A drone's camera unit hangs on soft dampers. This plate is its upper half, the part that bolts to the aircraft. 100 a year. Datum: plate centre, x across, y fore and aft.

- The aircraft offers four M4 threaded posts at (±16, ±50). The screws go in from below, with the camera unit already attached.
- Directly below hangs the unit's housing, 94 mm in x and 84 mm in y.
- Four silicone dampers with 8 mm necks, made for a 2 mm panel, sit at (±36, 0) and (0, ±31).
- Two safety ties, 2.5 mm wide, pass at (±51, 0), outside the housing.
- An M12 connector sits at the centre. Its shank has a flat 4.5 mm from its axis, toward +x, and must not turn.
- Load: 0.8 kg at 2.4 g, or 19 N.

The dampers fix the thickness at 2 mm, and everything else is outline and holes. That makes it a laser-cut plate. I choose 6061 for stiffness.

The housing covers y = ±42, so the screws at ±50 are reached beside it. Four ears run out to y = ±56 to carry them, and between each pair the plate is cut back to ±42. Two tapering arms reach x = ±55.5 for the side dampers and the ties. Each damper takes about 5 N. The plate bends most at y = ±18, where it is 30 mm wide: (9.5 N × 32 mm − 5 N × 13 mm) / 20 mm³ = 12 MPa.

The centre hole is 12.2 mm with a flat, so the connector is clocked by the plate itself and meets its other half in the right position.

The dampers are soft silicone drawn through the holes, so the plate is tumbled to take off the laser's sharp edges before anodising.

The part in build123d (millimetres):

```python
"""Hanger plate. Its four ears reach past the camera unit's housing, so that a key gets at their screws from below. z = 0 is its underside."""

from collections import namedtuple
from build123d import *

PITCH = {2: 0.4, 2.5: 0.45, 3: 0.5, 4: 0.7, 6.35: 0.706, 7: 0.75, 12: 1}
CLEAR = {2: 2.4, 2.5: 2.9, 3: 3.4, 4: 4.5}
PLATE_T = 2
PAYLOAD_POSTS = [(x, y) for x in (-16, 16) for y in (-50, 50)]
PAYLOAD_THREAD = 12
PAYLOAD_HOLE = 12.2
PAYLOAD_FLAT = 4.5
DAMPER_NECK = 8
TIE_X, TIE_LUG = 51, (55.5, 6)  # the safety ties pass outside the housing
DAMPERS = [(-36, 0), (36, 0), (0, -31), (0, 31)]
Z = Vector(0, 0, 1)
Bore = namedtuple("Bore", "at along d depth kind", defaults=["through"])  # through, blind, ream, tap, blind tap


def outline(corners, plane=Plane.XY):
    """A polygon; a third number at a corner is its radius."""
    with BuildSketch() as sketch:
        with BuildLine():
            Polyline(*[c[:2] for c in corners], close=True)
        make_face()
        for corner in corners:
            if len(corner) > 2 and corner[2]:
                fillet(sketch.vertices().sort_by_distance((*corner[:2], 0))[0], corner[2])
    face = sketch.face()
    return plane * (face if face.normal_at().Z > 0 else -face)


def both_sides(half):
    return [*half, *[(-c[0], *c[1:]) for c in reversed(half)]]


def slab(corners, low, high, mode=Mode.ADD, plane=Plane.XY):
    extrude(outline(corners, plane.offset(low)), high - low, dir=plane.z_dir, mode=mode)


def drill(bores):
    """Cuts holes; threads are plain at the major diameter, and a blind one has its core hole beyond."""
    cuts = [Solid.make_cylinder(b.d / 2, b.depth, Plane(b.at, z_dir=b.along)) for b in bores]
    cores = [Solid.make_cylinder(core(b.d) / 2, b.depth + 3 * PITCH[b.d], Plane(b.at, z_dir=b.along)) for b in bores if b.kind == "blind tap"]
    for tools in filter(None, (cuts, cores)):
        add(tools, mode=Mode.SUBTRACT)


def core(d):
    return {2: 1.6, 2.5: 2.05, 3: 2.5, 4: 3.3}[d]


def pierce(holes):
    drill([Bore((x, y, 0), Z, d, PLATE_T) for d, points in holes.items() for x, y in points])


def d_shape(d, flat):
    """Round, with a flat so far from its centre toward +x."""
    with BuildSketch() as shape:
        Circle(d / 2)
        with Locations((flat + d / 2, 0)):
            Rectangle(d, d, mode=Mode.SUBTRACT)
    return shape.sketch


def payload_hole():
    extrude(d_shape(PAYLOAD_HOLE, PAYLOAD_FLAT + (PAYLOAD_HOLE - PAYLOAD_THREAD) / 2), PLATE_T, dir=Z, mode=Mode.SUBTRACT)


TIE_HOLES = [(-TIE_X, 0), (TIE_X, 0)]
HANGER_HOLES = {CLEAR[4]: PAYLOAD_POSTS, DAMPER_NECK: DAMPERS, CLEAR[3]: TIE_HOLES}

(x, y), (tip, half) = PAYLOAD_POSTS[-1], TIE_LUG
side = [(x - 7, y + 6, 4), (x + 6, y + 6, 5), (x - 1, 18, 10), (tip, half - 1, 3)]
with BuildPart() as plate:
    slab(both_sides([(4, -y + 8, 3), *[(a, -b, r) for a, b, r in side], *reversed(side), (4, y - 8, 3)]), 0, PLATE_T)
    pierce(HANGER_HOLES)
    payload_hole()

result = plate.part
```
